Two of the four guide wheels under a slide's table must be adjustable against their track. Design the piece between table and wheel that does it: 4,000 a year.

Start from the floor of its seat in the table's underside, a round recess of 13 mm (H8), 1 mm deep. The wheel's bearing begins 7.5 mm below that floor. Its inner ring is 5 mm in bore and 7.6 mm outside, and only that ring may be touched. An M5 screw clamps ring and piece to a nut in a slot above. The slot runs across the travel, and its centre line lies 0.75 mm to one side of the seat's centre. The nut has 0.2 mm of play to either side in it.

The wheel must move at least 0.4 mm toward or away from the track and press on it with about 50 N. The bed's side is 8.6 mm from the seat's centre. The fitter reaches in from the side with a thin spanner while the slide is bolted down.

Turning an off-centre piece in its round seat moves the wheel without a separate slide or wedge. The spanner needs flats, so it starts as 13 mm hexagon bar. C360 brass cuts cleanly in the two chuckings that two centres require.

The collar, 12.97 mm in diameter, turns in the seat. It is 1.5 mm long in a 1 mm recess, so the hexagon stays 0.5 mm clear of the table. The hexagon keeps 5.2 mm of height for the spanner, and its corners swing at 7.5 mm radius, inside the 8.6 mm to the bed.

Bore and nose sit 0.75 mm off centre, which puts the screw on the slot's centre line at mid-setting. Turning 40° either way moves the wheel 0.75 × sin 40° = 0.48 mm. The screw then shifts 0.75 × (1 − cos 40°) = 0.18 mm across the slot, within the nut's 0.2 mm.

The nose, 7.5 mm in diameter and 0.8 mm long, touches only the inner ring.

The model, in build123d:

```python
"""Wheel eccentric. Of an adjustable wheel. The collar turns in its seat in the carriage, by a spanner on the hexagon; nose and bore are off centre toward -x. The nose's face, on the bearing, is on z = 0, and the seat's floor is up at z = 7.5."""

from build123d import *

EDGE_BREAK = 0.3
BASE_H = 20
CARRIAGE_GAP = 1  # above the base
WHEEL_BEARING = dict(bore=5, outside=13, width=4, ring=7.6)  # 695, two in a wheel
SHIM_T = 1
TYRE_W = 2 * WHEEL_BEARING["width"] + SHIM_T
WHEEL_Z = BASE_H / 2
AXLE_SEAT_D, AXLE_SEAT_DEPTH = 13, 1  # H8, bored into the lips of the carriage's lower slots
SPACER_D, SPACER_BORE, SPACER_BREAK, NOSE_D, NOSE_L = AXLE_SEAT_D - 0.03, 5.05, 0.2, 7.5, 0.8
SPACER_L = BASE_H + CARRIAGE_GAP + AXLE_SEAT_DEPTH - (WHEEL_Z + TYRE_W / 2)
ECCENTRICITY, ECCENTRIC_FLATS, COLLAR_L = 0.75, 13, 1.5  # 40 degrees either way move the wheel 0.5, within the slot nut's side play
ON_END = (Align.CENTER, Align.CENTER, Align.MIN)
HANGING = (Align.CENTER, Align.CENTER, Align.MAX)


def rim(part, d, z):
    """The circular edge of that diameter, on the axis, at that height."""
    return [e for e in part.edges().filter_by(GeomType.CIRCLE) if abs(e.radius - d / 2) < 0.001 and (e.arc_center - Vector(0, 0, z)).length < 0.001]


with BuildPart() as eccentric:
    with BuildSketch(Plane.XY.offset(NOSE_L)):
        RegularPolygon(ECCENTRIC_FLATS / 2, 6, major_radius=False)
    extrude(amount=SPACER_L - NOSE_L - COLLAR_L)
    with Locations((0, 0, SPACER_L)):
        Cylinder(SPACER_D / 2, COLLAR_L, align=HANGING)
    chamfer(rim(eccentric, SPACER_D, SPACER_L), SPACER_BREAK)
    with Locations((-ECCENTRICITY, 0, 0)):
        Cylinder(NOSE_D / 2, NOSE_L, align=ON_END)
    with Locations(Location((-ECCENTRICITY, 0, 0), (180, 0, 0))):
        CounterSinkHole(SPACER_BORE / 2, SPACER_BORE / 2 + EDGE_BREAK, SPACER_L, 90)

result = eccentric.part
```
